Rubble falls on a hydraulic cylinder that lies on top of a demolition arm. Two covers protect it, one fixed to the barrel and one to the rod, and they slide into each other. Design the barrel's.

Lengths run from the base pin, heights from the cylinder's axis.

- The barrel is 73 mm across. It has two M6 threads on its top line, at 62 and 90 mm, in pads whose tops are 46 mm up.
- The rod's cover is a channel 86 mm wide, 45 mm high at its back and open below, reaching 24 mm under the axis.
- At full stroke that cover begins at 401 mm.
- With the cylinder closed, its nearest screw head begins at 441.7 mm and stands 48.3 mm high.
- The arm's lugs, 82 mm across outside, have a radius of 40 mm round the base pin and slope down from there into the arm. At 48 mm from the pin they still stand up to 12 mm over the axis.
- 100 a year.

The rod's cover must slide inside, so this one is a channel 92 mm wide in 2 mm sheet. That leaves 1 mm at each side. Its back rests on the pads at 46 mm, which is 1 mm over the inner cover. The sides come down to 24 mm below the axis, level with the other half.

The length is a squeeze between two positions of the cylinder. At full stroke the halves must still overlap; closed, the rod cover's screw heads must not strike this one's end. Ending at 440 mm gives 39 mm of overlap and 1.7 mm to the nearest head. It starts at 48 mm, clear of the lugs' round ends; lower down the lugs run on between its sides, with 3 mm free at each.

Two 6.6 mm holes take the screws. Mild steel S235, laser cut and folded, dents under rubble instead of cracking and is easily straightened.

CAD program (CadQuery, mm):

```python
"""Tool barrel guard. x runs from the base pin; z = 0 is the top of its back, 48 over the cylinder's axis."""

import cadquery as cq

CLEAR = {3: 3.4, 4: 4.5, 5: 5.5, 6: 6.6, 8: 9, 10: 11, 12: 13.5, 16: 17.5}
SLEEVE_T, SLEEVE_R, SLEEVE_BELOW = 2, 2, 24
LOW_OUTER_SLEEVE = (92, 48)
TOOL_GUARD = {"on_barrel": LOW_OUTER_SLEEVE, "barrel_span": (48, 440), "barrel_screws": (62, 90)}  # at full stroke the halves overlap by 39


def channel(span, width, t, r, flange):
    """A folded channel along x with its back on z = 0. flange: its depth."""
    length = span[1] - span[0]
    start = cq.Workplane("YZ", origin=(span[0], 0, 0))
    inside = (
        start.center(0, -t - flange / 2)
        .rect(width - 2 * t, flange)
        .extrude(length)
        .edges("|X and >Z")
        .fillet(r)
    )
    return (
        start.center(0, -flange / 2)
        .rect(width, flange)
        .extrude(length)
        .edges("|X and >Z")
        .fillet(r + t)
        .cut(inside)
        .edges("|Y and <Z")
        .fillet(5)
    )


def sleeve(section, span, screws, way):
    """One half of a sliding guard; way is 1 from the base pin, -1 from the rod's."""
    return (
        channel(sorted(way * x for x in span), section[0], SLEEVE_T, SLEEVE_R, section[1] + SLEEVE_BELOW)
        .copyWorkplane(cq.Workplane("XY"))
        .pushPoints([(way * x, 0) for x in screws])
        .hole(CLEAR[6], SLEEVE_T + 1)
    )


guard = TOOL_GUARD

result = sleeve(guard["on_barrel"], guard["barrel_span"], guard["barrel_screws"], 1)
```
